This is the handle of a 200 A breaker. A hand moves it, with 80 N at most, and it carries the outer end of the springs that snap the contacts. Sizes are from its turning axis; angles are from straight out of the panel.

- At ON it leans 18° toward the line end; OFF is 33° back from there.
- It is lowered into 5.2 mm seats in two steel walls, 2 mm thick and 40 mm apart.
- It holds two 4 mm cross pins. At ON, the spring pin is 45 mm out at 47° toward the line end, and the reset pin 36 mm out at 27°. The springs pull toward the axis with up to 240 N.
- The cover has a barrel-shaped roof of 53 mm inside radius. Its slot is 14.5 mm wide and reaches 24.3 mm either side of the axis. No finger may pass it in any position.
- The door's inside is 73 mm out.

Required: 60,000 a year.

The handle is touched by hand and closes a breaker in which arcs burn, so it is compression moulded in BMC, which insulates and doesn't melt.

- **Shroud:** a curved shell of 52.5 mm radius, 0.5 mm under the roof, covers 46° either side of the lever. At ON, 46 − 18 = 28° remains on the short side. The slot's end is at 27.6°, so the slot stays shut.
- **Legs:** two, 3 mm thick, leave the middle free for the springs. At 39.4 mm overall they fit between the walls.
- **Trunnions:** 5 mm. Springs and hand put up to (240 + 80) / 2 = 160 N on each, about 1.3 mm outside its leg: 160 × 1.3 / 12.3 mm³ = 17 MPa.
- **Lever:** 12 mm wide and 69 mm long, which leaves 4 mm to the door. Its flanks flare by 18°, so at ON one stands square against the slot's end.

The mould parts through the trunnions. The 4.1 mm pin holes lie across its draw and are drilled afterwards.

CAD program (CadQuery, mm):

```python
"""Main handle."""

from math import cos, radians, sin, tan
import cadquery as cq

PIN_D = 4
DRAFT = 1
DOWEL_HOLE = PIN_D + 0.1
LEVER_TILT = 18
HANDLE_PINS = [
    (r * sin(radians(a - LEVER_TILT)), r * cos(radians(a - LEVER_TILT)))
    for r, a in ((45, 47), (36, 27))
]
HANDLE_W, LEG_T, TRUNNION_D, SHROUD_R, SHROUD_T, SHROUD_ARC, LEVER_W, LEVER_T, LEVER_L = 39.4, 3, 5, 52.5, 2.5, 46, 12, 6, 69
FRAME_W = 44


def drafted(w, l, h):
    """A moulded block on z = 0 that narrows toward z = h."""
    top = w / 2 - abs(h) * tan(radians(DRAFT))
    return (
        cq.Workplane("XZ")
        .polyline([(-w / 2, 0), (w / 2, 0), (top, h), (-top, h)])
        .close()
        .extrude(l / 2, both=True)
    )


def handle_hollow():
    bore = cq.Workplane("YZ").circle(SHROUD_R - SHROUD_T).extrude(HANDLE_W / 2, both=True)
    return (
        drafted(HANDLE_W - 2 * LEG_T, 3 * SHROUD_R, LEVER_L)
        .translate((0, 0, -TRUNNION_D))
        .intersect(bore)
    )


def lever_section(drop):
    return (
        cq.Sketch()
        .rect(LEVER_W + 2 * drop * tan(radians(DRAFT)), LEVER_T + 2 * drop * tan(radians(LEVER_TILT)))
        .vertices()
        .fillet(1.5)
        .reset()
        .moved(cq.Location((0, 0, LEVER_L - drop)))
    )


def handle_moulding():
    """Upright, about its trunnions: two legs carry a shroud that keeps the cover's slot shut."""
    y, z = SHROUD_R * sin(radians(SHROUD_ARC)), SHROUD_R * cos(radians(SHROUD_ARC))
    side = (
        cq.Workplane("YZ")
        .moveTo(y, z)
        .threePointArc((0, SHROUD_R), (-y, z))
        .lineTo(-4.5, 0)
        .lineTo(-2.5, -4)
        .lineTo(2.5, -4)
        .lineTo(4.5, 0)
        .close()
        .extrude(HANDLE_W, both=True)
    )
    trunnions = cq.Workplane("YZ").circle(TRUNNION_D / 2).extrude((FRAME_W + 1) / 2, both=True)
    lever = (
        cq.Workplane("XY")
        .placeSketch(lever_section(LEVER_L - SHROUD_R + SHROUD_T), lever_section(0))
        .loft()
    )
    return (
        drafted(HANDLE_W, 3 * SHROUD_R, LEVER_L)
        .union(drafted(HANDLE_W, 3 * SHROUD_R, -TRUNNION_D))
        .intersect(side)
        .union(trunnions)
        .union(lever)
        .faces(">Z")
        .edges()
        .fillet(1)
        .cut(handle_hollow())
    )


pin_holes = (
    cq.Workplane("YZ")
    .pushPoints(HANDLE_PINS)
    .circle(DOWEL_HOLE / 2)
    .extrude(HANDLE_W, both=True)
)

result = handle_moulding().cut(pin_holes)
```
